Each stator tooth needs an insulating piece at its rear end, which the coil turns round and which holds the coil's two terminal pins. Heights are from the stack's rear face, radii from the motor's axis.
- Tooth: 4.4 wide. The coil lies between radius 17.8 and 24.7, in wire of 0.8.
- Pins: 0.75 square, parallel to the shaft, at radius 26, 7.5 degrees to each side of the tooth's middle. Their feet are at height 0.8. The wire is wrapped round them just below a shoulder whose underside is at 4.2, and needs at least 1 mm there.
- Keep inside radius 17 free. The wound stator passes through a ring of 55 bore.
- The next tooth, 30 degrees on, carries the same piece.
- The winding runs at 106 C, the pins are soldered in place, and resin covers everything later.
- 240,000 a year.

Soldering beside the plastic and 106 C in service ask for PPS with 40 percent glass. At 240,000 a year the mould should be simple, so every feature, pin holes included, points along the shaft and no slide is needed.

The nose over the tooth's end is 4.6 wide and 0.9 thick, with corners of 0.8 so that the wire is not bent sharply. An inner cheek 7.2 wide keeps the coil out of the bore. Its underside follows radius 17, with a small chamfer that leads it onto the tooth.

The outer cheek is 12.8 wide, which leaves 0.4 to the next one. Two posts on it carry the pins. They reach a radius of 27.25 and pass the 55 bore with 0.25 to spare.

The pin holes are round, 1.0 across and 2.2 deep. A square pin of 0.75 measures 1.06 over its corners, so it bites there and holds until solder and resin lock it. The cheeks end at height 3, which leaves 1.2 under the shoulder for the wire.

The model, in build123d:

```python
"""Bobbin. The rear end adds an outer cheek with two pin posts.

Z = 0 is the stack's rear face, with Z along the shaft. Y runs outward along the tooth, from 0 at radius 17.8.
"""

from math import cos, radians, sin
from build123d import *

TOOTH_W = 4.4
BOBBIN_SEAT = 17.8
BOBBIN_H = 6.9
BOBBIN_WALL = 0.9
BOBBIN_R = 0.8
SIDE_PLAY = 0.1
CHEEK_H, CHEEK_LEAD_IN, INNER_CHEEK_W, OUTER_CHEEK_W = 3, 0.3, 7.2, 12.8
POST_W = 2.2
PIN_R = 26
PIN_ANGLE = 7.5
PIN_HOLE = 1
PIN_DEPTH = 2.2
POTTING_BORE = 34
NOSE_W = TOOTH_W + 2 * SIDE_PLAY
UPWARD = Plane.ZX  # sketches on it have x along the shaft, y across, and their normal outward along the tooth


def polar(r, angle):
    return r * cos(radians(angle)), r * sin(radians(angle))


PIN_X, PIN_Y = polar(PIN_R, 90 - PIN_ANGLE)


def make_bobbin_end():
    """The nose that the wire turns round, and a cheek that keeps it from the bore."""
    with BuildPart() as end:
        with BuildSketch():
            Rectangle(INNER_CHEEK_W, BOBBIN_H, align=(Align.CENTER, Align.MAX))
            with Locations((0, -BOBBIN_SEAT)):
                Circle(POTTING_BORE / 2, mode=Mode.SUBTRACT)
        extrude(amount=CHEEK_H)
        chamfer(end.edges().filter_by(GeomType.CIRCLE).sort_by(Axis.Z)[0], CHEEK_LEAD_IN)  # leads it onto the tooth
        with BuildSketch(UPWARD) as nose:
            Rectangle(BOBBIN_WALL, NOSE_W, align=(Align.MIN, Align.CENTER))
            fillet(nose.vertices().group_by(Axis.X)[-1], BOBBIN_R)
        extrude(amount=BOBBIN_H)
    return end.part


posts, above = [(side * PIN_X, BOBBIN_H) for side in (-1, 1)], (Align.CENTER, Align.MIN)
with BuildPart() as bobbin:
    add(make_bobbin_end())
    with BuildSketch():
        with Locations((0, BOBBIN_H)):
            Rectangle(OUTER_CHEEK_W, BOBBIN_WALL, align=above)
        with Locations(*posts):
            Rectangle(POST_W, PIN_Y + POST_W / 2 - BOBBIN_SEAT - BOBBIN_H, align=above)
    extrude(amount=CHEEK_H)
    with Locations(*[(x, PIN_Y - BOBBIN_SEAT, CHEEK_H) for x, _ in posts]):
        Hole(PIN_HOLE / 2, PIN_DEPTH)

result = bobbin.part
```
